- Holds a frameless motor's stator inside a robot joint, and carries the flange behind it that bears brake, rear bearing and encoder reader.
- Datum: the face that it stands on, z = 0, a ring 85 to 90.5 mm across.
- Front flange: 85 js6 rim, up to z = 7.5, with four radial M3 threads at z = 4.5, at 0, 90, 180 and 270°.
- Stator: 84.94 mm across, from z = 14 to 37. Windings 80.6 mm across stand 5.5 mm out at each end.
- Rear flange: 85 js6 pilot from z = 63 to 74, its rim resting at 74; three radial M3 threads at z = 66, at 30, 150 and 270°.
- Housing: its 90.7 mm bore slides over the finished drive, and ends up round z = 68 to 76 only. The motor's heat must leave there and through the face at z = 0.
- Leads of motor and brake come out at 180°, in a 16 mm wide way, above z = 63.
- Reaction torque: 3.2 N m from the motor at its peak and 2.5 N m from the brake, which can act together. Dry, indoors.
- It must come off without breaking the stator's bond.
- 1,500 a year.

Between an 85 mm stator and a 90.7 mm housing there is room for a wall of 2.75 mm and a gap of 0.1 mm. 6061 carries the heat along to both ends, with thermal paste in the gap at the housing's bore, and turning keeps the three 85 mm seats in line.

A ledge bored 82.5 mm stops the stator at z = 14 and clears the windings. The stator is bonded in, so sleeve and stator come off as one.

Screw heads mustn't stand out, or the housing won't slide on. The seven M3 screws are therefore countersunk, with their heads 0.3 mm under the surface. The countersinks are about 2 mm deep, which leaves 0.8 mm of straight hole. That is enough for the load: motor and brake together, 5.7 N m at 42.5 mm radius is 134 N, shared by four screws.

A notch 16 mm wide and 11 mm deep in the rear end lets the leads out.

CAD program (FreeCAD, mm):

```python
"""Large stator sleeve. Heights are the joint's: the brief's z = 0 is z = 56 here."""

import math
import FreeCAD as App
import Part
from FreeCAD import Vector

notch = 16  # housing
sleeve_d = 90.5  # gear sleeve
seam_z, stator_seat, seat_z = 56, 82.5, 130  # stator sleeve
spline_d = 85  # strain wave gear
collar_top = 63.5  # front flange
stator_d, stack_z = 85, 70  # motor
brake_d = 72  # brake
dish_z, dish_floor = 119, 125  # rear flange
CASE_M = 3
SLEEVE_SCREW = 6
SLEEVE_EDGE = 4.5
SUNK_HEAD = 6.72
SUNK = 0.3
FRONT_SCREWS_AT, REAR_SCREWS_AT = (0, 90, 180, 270), (30, 150, 270)
LEAD_IN = 0.5
CLEAR = {2: 2.4, 2.5: 2.9, 3: 3.4, 4: 4.5, 5: 5.5, 6: 6.6, 8: 9}


def polar(radius, angle):
    return radius * math.cos(math.radians(angle)), radius * math.sin(math.radians(angle))


def half_section(*corners):
    """The sketch of a turned piece, from corners (diameter, z) or (diameter, z, chamfer)."""
    points, out = [Vector(c[0] / 2, 0, c[1]) for c in corners], []
    for k, (corner, p) in enumerate(zip(corners, points)):
        sides = (points[k - 1], points[(k + 1) % len(points)])
        out += [p + (q - p).normalize() * corner[2] for q in sides] if any(corner[2:]) else [p]
    return Part.Face(Part.makePolygon(out + [out[0]]))


def front_screws():
    """Angle and height of the screws that hold the stator sleeve on the front flange."""
    return [(angle, seam_z + SLEEVE_EDGE) for angle in FRONT_SCREWS_AT]


def rear_screws():
    return [(angle, (dish_z + dish_floor) / 2) for angle in REAR_SCREWS_AT]


def lead_notch():
    """For the leads of motor and brake."""
    length = notch + 2
    return Part.makeBox(length, notch, seat_z - dish_z, Vector(2 - brake_d / 2 - length, -notch / 2, dish_z))


def sunk_hole(angle, z):
    """A countersunk screw hole from the outside of the sleeve towards the axis."""
    outward = Vector(*polar(1, angle), 0)
    seat = outward * (sleeve_d / 2) + Vector(0, 0, z)
    radius, sink_radius = CLEAR[CASE_M] / 2, SUNK_HEAD / 2 + SUNK
    over = 1  # the 90 degree cone starts this far outside the sleeve
    hole = Part.makeCylinder(radius, SLEEVE_SCREW, seat, -outward)
    sink = Part.makeCone(sink_radius + over, radius, sink_radius + over - radius, seat + outward * over, -outward)
    return hole.fuse(sink)


section = half_section((spline_d, seam_z, LEAD_IN), (sleeve_d, seam_z, 0.3), (sleeve_d, seat_z, LEAD_IN), (stator_d, seat_z, LEAD_IN), (stator_d, stack_z),
                       (stator_seat, stack_z), (stator_seat, collar_top + 0.5), (spline_d, collar_top + 0.5))
part = section.revolve(Vector(0, 0, 0), Vector(0, 0, 1), 360)
part = part.cut(lead_notch())
for angle, z in front_screws() + rear_screws():
    part = part.cut(sunk_hole(angle, z))

result = part.removeSplitter()
Part.show(result)
```
